On a driverless stacker, the cable of a limit switch climbs from the body's roof to the side of the mast. It needs a fixed point beside the mast. The datum is the front outer edge of the mast's upright; heights are above the roof.

- The cable rises through a hole in the roof, 38 mm ahead of the datum and 40 mm outward. An M12 cable gland grips it from below, directly above that hole, at a height of 250.
- The switch sits in the upright's outer face, 50 mm behind the datum, at a height of 265.
- A 10 mm round stay from the roof supports the part from below, 44 mm ahead and 66 mm outward.
- Nothing may stand more than 90 mm outward, the body's width.
- Someone may grab it: allow 200 N at the stay.
- 300 needed yearly.

A flat arm reaches from the upright to both points, so one laser-cut piece of 12 mm S235 is enough. Its root is 28 mm wide and is welded to the upright's outer face, just behind the front edge. From there it runs forward and outward, and ends 77 mm out, inside the body's width.

The hole for the gland is tapped into the plate. The gland's thread is 8 mm long, so 12 mm of thickness takes all of it and no lock nut is needed. Even without the stay, 200 N at its place gives 16 N m across the arm's narrowest section, 22 mm wide, or about 30 MPa. With the stay welded under its tip, the arm is also kept from shaking as the truck drives.

CAD program (CadQuery, mm):

```python
"""Outrigger. x points ahead and y outward; the datum, the upright's front outer edge, is at (WALL_X, OUTER_Y) = (108, 338). z = 0 is the arm's underside, 250 above the roof."""

import cadquery as cq

CHANNEL_W = 100
OUTER_X = 58
OUTER_Y = 338
WALL_X = OUTER_X + CHANNEL_W / 2
ROOF_HALF = 413
ARM_T = 12
ARM_TIP = (152, 404)
ARM_GLAND = (146, 378)

result = (
    cq.Workplane("XY")
    .polyline(
        [
            (WALL_X - 28, OUTER_Y),
            (WALL_X, OUTER_Y),
            (ARM_TIP[0] + 12, ARM_GLAND[1] - 8),
            (ARM_TIP[0] + 12, ROOF_HALF + 2),
            (ARM_TIP[0] - 14, ROOF_HALF + 2),
        ]
    )
    .close()
    .moveTo(*ARM_GLAND)
    .circle(12 / 2)
    .extrude(ARM_T)
)
```
